A castor's brake pedal turns on two of these, one on each side of the wheel. They also adjust how hard the brake squeezes as the tread wears.

Distances are outward from the rocker's outer face.
- Axle: an M12 bolt through the rocker. Its head or nut, 18 mm across flats, clamps the part against the rocker.
- Pedal cheek: from 4.42 to 7.46 mm, with a 20.2 mm hole. It must turn freely through 20 degrees while the axle is tight.
- Adjustment: the brake shoe slides on a line through the axle. The pedal's pivot must shift 3.5 mm in all along that line, and stay at least 1.7 mm behind it so that the pedal holds itself down.
- It is set with the axle nut slack, by a thin spanner between rocker and pedal.
- Load: 0.5 kN from the pedal. Greased; damp and grit.
- Quantity: 1,600 a year.

An eccentric bush gives both the bearing and the adjustment. The pivot has to move 1.75 mm each way along the shoe's line and still lie about as far behind it. That takes √(1.75² + 1.75²), or 2.5 mm of offset.

I turn it from 24 mm brass hexagon bar, so the spanner flats come with the stock. Greased brass runs well against the steel pedal and doesn't rust.

The spigot is 20.0 mm in diameter, 0.2 mm less than the pedal's hole. With the 12.3 mm axle hole drilled 2.5 mm off centre, its thinnest wall is 1.35 mm. The pedal presses on it with only 500 / (20 x 3.04) = 8 MPa.

The hexagon is 4.22 mm thick and the spigot 3.44 mm long. Clamped by the axle, they leave the pedal's cheek 0.2 mm on each face, so tightening never pinches it. The clamping holds the bush against the pedal's 500 N x 2.5 mm = 1.25 Nm.

CAD program (FreeCAD, mm):

```python
"""Pedal bush, centred on its spigot. z runs outward from the shoulder between hexagon and spigot; the rocker's outer face is at z = -4.22."""

import math

import FreeCAD as App
import Part
from FreeCAD import Vector

CASTOR_T = 4.76
SHEET = 3.04
PLAY = 0.2  # clearance at each face; on the spigot, over the whole diameter
AXLE_HOLE = 12.3
BUSH_WALL = 1
FORK_W = 84
PEDAL_W = 87
FORK_IN = FORK_W - 2 * CASTOR_T
ROCKER_W = FORK_IN - 2 * (BUSH_WALL + PLAY)
PEDAL_IN = PEDAL_W - 2 * SHEET
ECCENTRIC, PEDAL_HOLE = 2.5, 20.2
PEDAL_HEX, PEDAL_SPIGOT = (24, (PEDAL_IN - ROCKER_W) / 2 - PLAY), (PEDAL_HOLE - PLAY, SHEET + 2 * PLAY)  # flats or diameter, length

corner_r = PEDAL_HEX[0] / 2 / math.cos(math.pi / 6)
corners = [
    Vector(corner_r * math.cos(i * math.pi / 3), corner_r * math.sin(i * math.pi / 3), -PEDAL_HEX[1])
    for i in range(6)
]
bush = Part.Face(Part.makePolygon(corners + corners[:1])).extrude(Vector(0, 0, PEDAL_HEX[1]))
bush = bush.fuse(Part.makeCylinder(PEDAL_SPIGOT[0] / 2, PEDAL_SPIGOT[1]))
hole = Part.makeCylinder(
    AXLE_HOLE / 2,
    PEDAL_HEX[1] + PEDAL_SPIGOT[1] + 2,
    Vector(-ECCENTRIC, 0, -PEDAL_HEX[1] - 1),
)
bush = bush.cut(hole).removeSplitter()

result = bush
Part.show(result)
```
